Design the floor of a vacuum press's lower case, 3,820 × 2,320 mm outside. Datum: centre of its upper face, x lengthwise.

Above it is 40 Pa, below it air. Walls 50 mm wide stand round its edge. Eight beams, 100 mm wide, cross beneath at x ±230, ±690, ±1,150 and ±1,610. Over each, at y ±620, stand two loose ceramic pads of 100 mm diameter, loaded with 53 kN each; only the floor can keep them in place.

Also to be seated or let through:
- two pin feet of 80 mm at (0, 0) and (1350, 0)
- a suction tube of 88.9 mm at (460, 500)
- two rings under the floor, bore 70 mm, at (−570, −1040) and (−400, 1040), joined tight from the vacuum side
- M16 probes from below at y −400, x 0 and ±1,350

Acetic acid vapour occurs. Keep it cheap; 60 a year.

Air pushes the floor up with 0.1 MPa between beams that leave 360 mm free. That bends it with 0.1 × 360² / 12 = 1,080 N·mm per mm of width. The floor is 12 mm thick, but only 9 mm under the pads' recesses, which reach the beams' edges. There the stress is about 80 MPa, which S355 carries easily.

Carbon steel is tight enough at 40 Pa and much cheaper than stainless. The bare face has to be wiped, because acetic acid attacks it.

The plate is cut to outline and its seats are milled. Sixteen recesses, 100.4 mm wide and 3 mm deep, hold the loose pads directly over the beams. Two of 80.4 mm locate the pin feet.

The holes over the rings are 78 mm wide, against the rings' 70 mm bore. This leaves a 4 mm ledge on which each ring is welded from inside. The suction tube gets an 89.1 mm hole, and the probes screw straight into the plate.

The model, in build123d:

```python
"""Case floor. Origin in the centre of its underside; the upper face, the brief's datum, is at z = 12."""

from build123d import *

Z = Vector(0, 0, 1)
CUT = Mode.SUBTRACT
BORED_PLAY = 0.2
CASE_L = 3820
CASE_W = 2320
FLOOR_T = 12
BEAM_X = tuple(460 * (k - 3.5) for k in range(8))
PAD_D, PAD_SEAT, SEAT_PLAY = 100, 3, 0.4
PADS = [(x, y) for x in BEAM_X for y in (-620, 620)]
PIN_FOOT = (80, 8)
PIN_X = (0, 1350)
OIL_HEADER_Y = 1040
PROBE_THREAD = 16
PROBES = [(x, -400) for x in (-1350, 0, 1350)]
OIL_PORTS = ((-570, -OIL_HEADER_Y), (-400, OIL_HEADER_Y))  # inlet and outlet
FEED_HOLE = 78
MAIN_PIPE = 88.9
CASE_PORT = (460, 500)


def block(x, y, z, mode=Mode.ADD):
    """A box between pairs of coordinates; a single number is a width about zero."""
    spans = [sorted(v) if isinstance(v, tuple) else (-v / 2, v / 2) for v in (x, y, z)]
    with Locations(tuple(low for low, _ in spans)):
        Box(*(high - low for low, high in spans), align=Align.MIN, mode=mode)


def boss(d, length, places=((0, 0, 0),), along=Z, mode=Mode.ADD):
    with Locations(*(Plane(origin=Vector(p), z_dir=along) for p in places)):
        Cylinder(d / 2, length, align=(Align.CENTER, Align.CENTER, Align.MIN), mode=mode)


def drill(d, depth, places=((0, 0, 0),), along=Z):
    boss(d, depth, places, along, CUT)


with BuildPart() as p:
    block(CASE_L, CASE_W, (0, FLOOR_T))
    drill(PAD_D + SEAT_PLAY, PAD_SEAT, [(x, y, FLOOR_T) for x, y in PADS], -Z)
    drill(PIN_FOOT[0] + SEAT_PLAY, PAD_SEAT, [(x, 0, FLOOR_T) for x in PIN_X], -Z)
    drill(MAIN_PIPE + BORED_PLAY, FLOOR_T, [CASE_PORT])
    drill(FEED_HOLE, FLOOR_T, OIL_PORTS)
    drill(PROBE_THREAD, FLOOR_T, PROBES)

result = p.part
```
